A toy robot senses a hand with two infrared LEDs and a receiver between them, and this part must keep the LEDs' light from reaching the receiver directly. All three stand on a small board at 10.5 mm pitch, behind three 8.2 mm holes in the belly. From the board's face at the middle hole, the belly's outside is 9.7 mm away, and it leans outward by 0.3 mm per mm of height. The LEDs are 5 mm across, with a 5.8 mm flange, and 8.6 mm high; the receiver's body is 5 x 4 x 2 mm with a 3.4 mm lens. Two 2.6 mm screws pass from the board into bosses of the belly, 18.8 mm to each side. The bosses end 1.4 mm in front of the board's face. The board is 44 x 11.2 mm. No load, indoors; 60,000 a year.

Stray light can pass inside the belly or along the board, so each element gets a tube of its own that starts at the board and ends in the belly's hole. Black ABS blocks the light if it is coloured with carbon black (some black dyes let infrared pass), so the order must name that pigment. One moulding holds all three tubes at the right pitch.

The tubes are 8.15 mm outside at their foot and taper slightly, so they enter the 8.2 mm holes easily. Their ends are cut at the belly's slant, 0.5 mm below its surface, just beyond the LEDs' tips. The 6.1 mm bore clears the LED's flange.

A plate of 43.6 x 8.8 x 1.4 mm joins them. It is clamped between board and bosses by the board's own two screws, through 3.1 mm holes, so it needs no fastening of its own.

The receiver's rectangular body does not fit a round bore. A thicker block round the middle tube has a pocket of 5.5 x 4.5 mm for it, and a shallow relief for its legs.

The model, in FreeCAD:

```python
"""Sensor shroud. Three black tubes that keep the emitters' light from the receiver.

Drawn where it sits in the robot: x to the robot's left, -y forward, z up. The board's face lies at y = -34,
and the middle hole's axis at x = 0, z = 190. Heights h of the side FRONT run forward from y = -8.
"""

import math
import FreeCAD as App
import Part
from FreeCAD import Vector

DRAFT = 1
CLEAR_D = 3.1

SPINE_Y = -8  # parting of torso and head; neck and shoulder axes lie in it
BELLY_H = 35.7
BELLY_LEAN = 0.3
SENSORS, SENSOR_HOLE = [(k * 10.5, 190) for k in (-1, 0, 1)], 8.2
SENSOR_BOARD_H = 26
SENSOR_SCREWS, SHROUD_T = [(-18.8, 190), (18.8, 190)], 1.4
RECEIVER = (5, 4, 2, 3.4)  # body and lens of the 38 kHz infrared receiver
FRONT = Vector(0, -1, 0)


def slope(degrees):
    return math.tan(math.radians(degrees))


def inset(outline, by):
    """The outline with every side moved inward by that much."""
    a0, a1, b0, b1 = outline
    return a0 + by, a1 - by, b0 + by, b1 - by


def at(a, b, h):
    return Vector(a, SPINE_Y - h, b)


def drawn(outline, h):
    """The outline as a closed wire at height h."""
    a0, a1, b0, b1 = outline
    ring = [(a0, b0), (a1, b0), (a1, b1), (a0, b1), (a0, b0)]
    return Part.makePolygon([at(a, b, h) for a, b in ring])


def prism(outline, h0, h1, draft=DRAFT):
    """An outline drawn up from h0 to h1. It narrows on the way."""
    top = inset(outline, (h1 - h0) * slope(draft))
    return Part.makeLoft([drawn(outline, h0), drawn(top, h1)], True, True)


def post(place, d, h0, h1, draft=DRAFT):
    """A round of diameter d at h0."""
    base = at(*place, h0)
    if draft:
        return Part.makeCone(d / 2, d / 2 - (h1 - h0) * slope(draft), h1 - h0, base, FRONT)
    return Part.makeCylinder(d / 2, h1 - h0, base, FRONT)


def belly_face(z, less=0):
    return BELLY_H + BELLY_LEAN * (z - SENSORS[1][1]) - less * math.hypot(1, BELLY_LEAN)


def behind_belly():
    """All that lies behind the ends of the sensors' tubes."""
    points = [(180, 20), (200, 20), (200, belly_face(200, 0.5)), (180, belly_face(180, 0.5)), (180, 20)]
    profile = Part.makePolygon([at(-30, z, h) for z, h in points])
    return Part.Face(profile).extrude(Vector(60, 0, 0))


def receiver_relief():
    """Room for the receiver's body and legs."""
    (x, z), (wide, high, thick, _) = SENSORS[1], RECEIVER
    legs = prism((x - 4.3, x + 4.3, z - high / 2 - 0.3, z + high / 2 + 0.3), SENSOR_BOARD_H - 1, SENSOR_BOARD_H + 0.7)
    body = inset((x - wide / 2, x + wide / 2, z - high / 2, z + high / 2), -0.25)
    return legs.fuse(prism(body, SENSOR_BOARD_H, SENSOR_BOARD_H + thick + 0.2))


h = SENSOR_BOARD_H
shroud = prism((-21.8, 21.8, 185.6, 194.4), h, h + SHROUD_T)
tubes = [post(place, SENSOR_HOLE - 0.05, h + 1, BELLY_H + 2, 0.6).common(behind_belly()) for place in SENSORS]
block = prism((-8, 8, 185.7, 194.3), h + 1, h + 3.3)
shroud = shroud.multiFuse(tubes + [block]).removeSplitter()

for place in SENSORS:
    shroud = shroud.cut(post(place, 6.1, h - 1, BELLY_H + 2, 0.5))
for place in SENSOR_SCREWS:
    shroud = shroud.cut(post(place, CLEAR_D, h - 1, h + 2, 0))
shroud = shroud.cut(receiver_relief())

result = shroud.removeSplitter()
Part.show(result)
```
